Design the base that anchors the far end of an air tube over a fingernail. It is sewn to stretchy cloth, and it hands the tube's thrust, 26 N at 1.5 bar, to a 1.2 mm cord that crosses beneath it 12 mm ahead.

Datum is on the tube's axis, mid-band. The tube's neck rests 6 mm below it, the cloth 11 mm below; the base may sink 0.2 mm into the cloth. A cap drops over the neck. Inside, it is 5.6 mm long and 13.6 mm wide at the axis, from where its side walls lean out by 1 degree each, and its lower rim is 9.6 mm below the axis. In front it runs on as a nose, 15 mm wide at the rim, which reaches 17 mm ahead with its rim at the same height. Each side wall has a central window, 4.4 mm wide, with its sill 7.7 mm and its top 5.8 mm below the axis. The cap must hold, yet prise off.

The plate behind turns about a line 10.16 mm back and 13 mm below the axis. From the resting 12 degrees of bend it must stop 4 degrees past straight, plate against plate. The cloth ends in a round 20 mm ahead, 22 mm wide. 150,000 a year.

This base must be sewn through, snapped onto and pushed along the finger. Injection-moulded polypropylene suits all three, and the shape needs no slides.

The plate is 17 mm wide and 1.5 mm thick. Its rear edge is 10.05 mm back, where it meets its neighbour at 4 degrees past straight. The front runs over the nail to 19.7 mm, rounded to follow the cloth.

Two needle grooves lie 4.8 mm either side of the middle, close to the post, so the cloth behind stays free to stretch. Each leaves a 0.7 mm web for the needle. A matching groove underneath, 12 mm ahead, holds the cord and takes the 26 N.

The post is 5.4 mm long and fills the cap from wall to wall with 0.1 mm at each end, so thrust passes straight into it. A barb on each side stands 0.7 mm out from the post and catches the window's sill by 0.46 mm, as the cap's walls lean away from it. The post is cored from both sides to keep its walls thin.

CAD program (FreeCAD, mm):

```python
"""Tip plate. It runs on over the fingernail, and hands the thrust to the stay in its groove."""

import math
import FreeCAD as App
import Part
from FreeCAD import Vector

PIN_DRAFT = 0.6
LEAD_IN = 0.3
CORNER_R = 0.5  # inside corners of the mouldings
EXTENSION = -16
ROOT_D = 12
FOLDS, FOLD, LAND = 4, 3.4, 0.35
CURVE = 12
LAND_R = LAND / math.radians(CURVE / FOLDS)
SECTION_R = LAND_R + FOLD / 2 / math.sin(math.radians(CURVE / FOLDS / 2))
BAND = 8
BAND_D = 16
CAP_WALL = 1.2
DROP = 11  # from the bellows' axis to the cloth
HINGE_DROP = 13
FOOT, FOOT_W, TIP_TONGUE = 1.5, 17, 20  # the bases' plates
SINK = 0.2  # a base is stitched this far into the cloth
GROOVE = 1.6
NEEDLE_Y = 4.8
STAY_Y = 12  # groove under the tip plate, into which the stay is sewn
CATCH, CATCH_W, CATCH_H = 0.6, 3.6, 1.6  # barbs on the post
FOOT_TOP = FOOT - DROP - SINK
SILL = -ROOT_D / 2 - CATCH_H
ARCH_R = SECTION_R + BAND / 2 / math.tan(math.radians(CURVE / 2))  # through the middles of the bands
LEG = (ARCH_R - HINGE_DROP) * math.tan(math.radians(CURVE / 2))  # from the middle of a band to its hinge
PLATE_END = LEG + (HINGE_DROP + FOOT_TOP) * math.tan(math.radians((CURVE + EXTENSION) / 2))  # under suction two plates butt at the end of the range, with the stay taut below them
CLEAR = 0.2


def foot_profile(x, rear, front, grooves, inset):
    """Outline of the plate at x, with the needle grooves in its top."""
    top, bottom = FOOT_TOP - inset, FOOT_TOP - FOOT + inset
    radius = GROOVE / 2 + inset
    reach = math.sqrt(radius**2 - inset**2)
    start = last = Vector(x, rear + inset, top)
    edges = []
    for y in grooves:
        near, far = Vector(x, y - reach, top), Vector(x, y + reach, top)
        edges.append(Part.LineSegment(last, near).toShape())
        edges.append(Part.Arc(near, Vector(x, y, FOOT_TOP - radius), far).toShape())
        last = far
    for point in (Vector(x, front - inset, top), Vector(x, front - inset, bottom), Vector(x, rear + inset, bottom), start):
        edges.append(Part.LineSegment(last, point).toShape())
        last = point
    return Part.Wire(edges)


def post_profile(x, length, low, high, inset):
    """Outline of the post at x."""
    y, low, high = length / 2 - inset, low + inset, high - inset
    return Part.makePolygon([Vector(x, -y, low), Vector(x, y, low), Vector(x, y, high), Vector(x, -y, high), Vector(x, -y, low)])


def core_profile(x, y, z, width, height, grow):
    """Rounded outline of a core at x, around (y, z)."""
    a, b, radius = width / 2 - CORNER_R, height / 2 - CORNER_R, CORNER_R + grow
    arcs = []
    for k, (dy, dz) in enumerate([(a, b), (-a, b), (-a, -b), (a, -b)]):
        angles = [math.radians(90 * k + turn) for turn in (0, 45, 90)]
        arcs.append([Vector(x, y + dy + radius * math.cos(t), z + dz + radius * math.sin(t)) for t in angles])
    edges = []
    for k, arc in enumerate(arcs):
        edges.append(Part.Arc(*arc).toShape())
        edges.append(Part.LineSegment(arc[2], arcs[(k + 1) % 4][0]).toShape())
    return Part.Wire(edges)


def base(rear, front, grooves, cap_length):
    """A plate with needle grooves, and a cored post that fills its cap from wall to wall, with a barb each side for each band's length."""
    length, half = cap_length - 2 * (CAP_WALL + CLEAR / 2), BAND_D / 2 - CAP_WALL - CLEAR / 2
    count = round(cap_length / BAND)
    slope = math.tan(math.radians(PIN_DRAFT))

    solids = []
    for side in (-1, 1):
        solids.append(Part.makeLoft([
            foot_profile(0, rear, front, grooves, 0),
            foot_profile(side * FOOT_W / 2, rear, front, grooves, FOOT_W / 2 * slope),
        ], True, True))
        solids.append(Part.makeLoft([
            post_profile(0, length, FOOT_TOP - FOOT / 2, -ROOT_D / 2, 0),
            post_profile(side * half, length, FOOT_TOP - FOOT / 2, -ROOT_D / 2, half * slope),
        ], True, True))
    part = solids[0].multiFuse(solids[1:]).removeSplitter()

    pitch = (length - CAP_WALL) / count
    width, height = pitch - CAP_WALL, SILL - FOOT_TOP - 2 * LEAD_IN
    for side in (-1, 1):
        for k in range(count):
            y, z = (k + 0.5 - count / 2) * pitch, (SILL + FOOT_TOP) / 2
            core = Part.makeLoft([
                core_profile(side * CAP_WALL / 2, y, z, width, height, 0),
                core_profile(side * (CAP_WALL / 2 + half), y, z, width, height, half * slope),
            ], True, True)
            part = part.cut(core)

    barbs = []
    reach, top = half + CLEAR / 2 + CATCH, -ROOT_D / 2 - CLEAR / 2
    outline = [(half - CATCH, SILL), (reach, SILL), (reach, SILL + LEAD_IN), (half, top), (half - CATCH, top), (half - CATCH, SILL)]
    for k in range(count):
        y = (k + 0.5 - count / 2) * BAND - CATCH_W / 2
        for side in (-1, 1):
            profile = Part.makePolygon([Vector(side * x, y, z) for x, z in outline])
            barbs.append(Part.Face(profile).extrude(Vector(0, CATCH_W, 0)))
    return part.multiFuse(barbs).removeSplitter()


plate = base(-PLATE_END, TIP_TONGUE, (-NEEDLE_Y, NEEDLE_Y), BAND)

width = FOOT_W + 2 * CLEAR
tongue = Part.makeBox(width, 3 * TIP_TONGUE, DROP, Vector(-width / 2, -2 * TIP_TONGUE - LEAD_IN, -DROP - FOOT))
corners = [e for e in tongue.Edges if e.BoundBox.ZLength > DROP / 2]
plate = plate.common(tongue.makeFillet(FOOT_W / 2, corners))

stay = Part.makeCylinder(GROOVE / 2, FOOT_W + 1, Vector((FOOT_W + 1) / 2, STAY_Y, FOOT_TOP - FOOT), Vector(-1, 0, 0))
result = plate.cut(stay).removeSplitter()
Part.show(result)
```
